The swashplate sets a piston pump's stroke by tilting from 0 to 17.5°, its top away from the drive end. From its pivot, on the shaft's centre line: nine slippers of 20 mm run on a plane 11 mm toward the drive end, their centres 30 to 31.5 mm out, pressing with 24 kN (30 at peaks) centred 17 mm to the pressure side. The plate rocks in two lined shells, bore radius 39.975 mm, 17 mm wide, 35 mm either side of the shaft. In each shell a 4 mm pin stands 1.5 mm proud of the 40 mm radius, to guide the plate sideways. A shaft of up to 30 mm passes through, and the front bearing ends 37.75 mm from the pivot. Round the shaft, the 40 mm ball that guides the slippers' retainer is centred on the pivot and reaches 13 mm toward the drive end, into the plate's hole. Two hard noses with 8 mm shanks, 7 mm long, are pressed in 53 mm above and below; servo pistons push each with up to 9 kN. The case wall is 67 mm from the shaft at the pivot, and about 57 mm at 33 mm toward the drive end. Yearly need: 3,000.

The plate is a short beam with a hole in its middle, and its face must be flat and hard. Ductile iron GJS-600 is strong enough, casts to this shape and can be nitrided.

I make it 19 mm deep beside the shaft's hole, bridging from journal to journal. An estimated 240 MPa there makes it the place to watch. At the face the hole is about 39 mm wide, just inside the slippers' path, and toward the back it widens in the direction of tilt to clear the shaft.

The journals are ground to 79.92 mm, for 0.03 mm of play. A 4.5 mm track in each takes the guide pin; the pin travels about 12 mm and the track is 26 mm long. On the pressure side a 1 mm jet and a 3 mm drilling lead oil from passing slippers to that track.

Arms reach 61.5 mm to carry the noses. Their holes are plain, so nothing stands above the face when it is lapped.

The part in CadQuery (millimetres):

```python
"""Swashplate, from its pivot: X to the pressure side, Y up, Z away from the drive end."""

import math

import cadquery as cq

DRAFT = 1.5


def corners(x, y):
    return [(x, y), (-x, y), (-x, -y), (x, -y)]


FIT = 0.03
SOLE = 11
JET_D = 1
CRADLE_R = 40
SHELL_X = 35
LINING = 0.025  # the shells' PTFE, which isn't drawn
JOURNAL_D = 2 * (CRADLE_R - LINING) - FIT
TRACK_W = 4.5
TRACK_L = 26
TRACK_Y = -2.5
TRACK_Z = -35.5
CRADLE_FEED_D, CRADLE_FEED = 3, (cq.Vector(SHELL_X, 0, TRACK_Z), cq.Vector(31.5, 0, -15))
SWASH_R = 50
FLANK_Y = 37
ARM_TIP = 61.5
JOURNAL_X = (25, 43.5)
SWASH_BACK = -30  # the arms deepen to here, and bridge the shaft's hole from journal to journal
NOSE_D = 16
SHANK_D = 8
SERVO_Y = 53


def swashplate_casting():
    inner, outer = JOURNAL_X
    sole = cq.Workplane("XY", origin=(0, 0, -SOLE))

    root, end = corners(21, FLANK_Y), corners(NOSE_D / 2 - 1, ARM_TIP)
    plan = (
        cq.Sketch()
        .polygon([root[0], *end[:2], *root[1:3], *end[2:], root[3], root[0]])
        .vertices(">Y or <Y")
        .fillet(6)
    )
    back = [(ARM_TIP + 1, 0), (ARM_TIP + 1, -15.5), (48, -22), (25, SWASH_BACK)]
    arms = (
        sole.placeSketch(plan)
        .extrude(SWASH_BACK, taper=DRAFT)
        .intersect(
            cq.Workplane("YZ")
            .polyline([(-y, z) for y, z in back] + back[::-1])
            .close()
            .extrude(SWASH_R, both=True)
        )
    )

    # Back, relieved over the bearing, with a journal on each side
    casting = cq.Workplane("YZ").circle(CRADLE_R - 1).extrude(inner, both=True)
    for x in (inner, -inner - SWASH_R):
        casting = casting.union(
            cq.Workplane("YZ", origin=(x, 0, 0)).circle(JOURNAL_D / 2).extrude(SWASH_R)
        )
    relief = inner + 0.1
    relief_end = relief + CRADLE_R * math.tan(math.radians(DRAFT))
    casting = casting.cut(
        cq.Workplane("XZ")
        .polyline(
            [
                (relief, SWASH_BACK),
                (-relief, SWASH_BACK),
                (-relief_end, SWASH_BACK - CRADLE_R),
                (relief_end, SWASH_BACK - CRADLE_R),
            ]
        )
        .close()
        .extrude(CRADLE_R, both=True)
    )
    casting = (
        casting.intersect(
            cq.Workplane("YZ")
            .polyline([(FLANK_Y + 1, -8), (-FLANK_Y - 1, -8), (-23, -44), (23, -44)])
            .close()
            .extrude(SWASH_R, both=True)
        )
        .intersect(sole.circle(SWASH_R).extrude(-CRADLE_R, taper=DRAFT))
        .intersect(sole.rect(2 * outer + 1.5, 2 * ARM_TIP).extrude(-CRADLE_R, taper=DRAFT))
        .union(arms)
    )

    # The hole for the shaft widens the way that the plate tilts
    shaft_hole = (
        cq.Workplane("XY", origin=(0, 0, -42))
        .ellipse(inner - 1, 32)
        .workplane(offset=34)
        .ellipse(19, 18.3)
        .loft()
    )
    return casting.cut(shaft_hole)


tracks = (
    cq.Workplane("XY", origin=(0, 0, TRACK_Z))
    .pushPoints([(SHELL_X, TRACK_Y), (-SHELL_X, TRACK_Y)])
    .rect(TRACK_W, TRACK_L)
    .extrude(-CRADLE_R)
    .edges("|Z")
    .fillet(2)
)

mouth, end = CRADLE_FEED
along = end - mouth
feed = (
    cq.Workplane(cq.Plane(origin=mouth, xDir=(0, 1, 0), normal=along))
    .workplane(offset=-1)
    .circle(CRADLE_FEED_D / 2)
    .extrude(along.Length + 1)
)
feed_tip = cq.Workplane(obj=cq.Solid.makeCone(CRADLE_FEED_D / 2, 0, 0.9, end, along))
jet = (
    cq.Workplane("XY", origin=(end.x, 0, -SOLE))
    .circle(JET_D / 2)
    .extrude(-(1 - SOLE - end.z))
)
shanks = (
    cq.Workplane("XY", origin=(0, 0, -SOLE))
    .pushPoints([(0, SERVO_Y), (0, -SERVO_Y)])
    .circle(SHANK_D / 2)
    .extrude(-CRADLE_R)
)

result = swashplate_casting().cut(tracks).cut(feed).cut(feed_tip).cut(jet).cut(shanks)
```
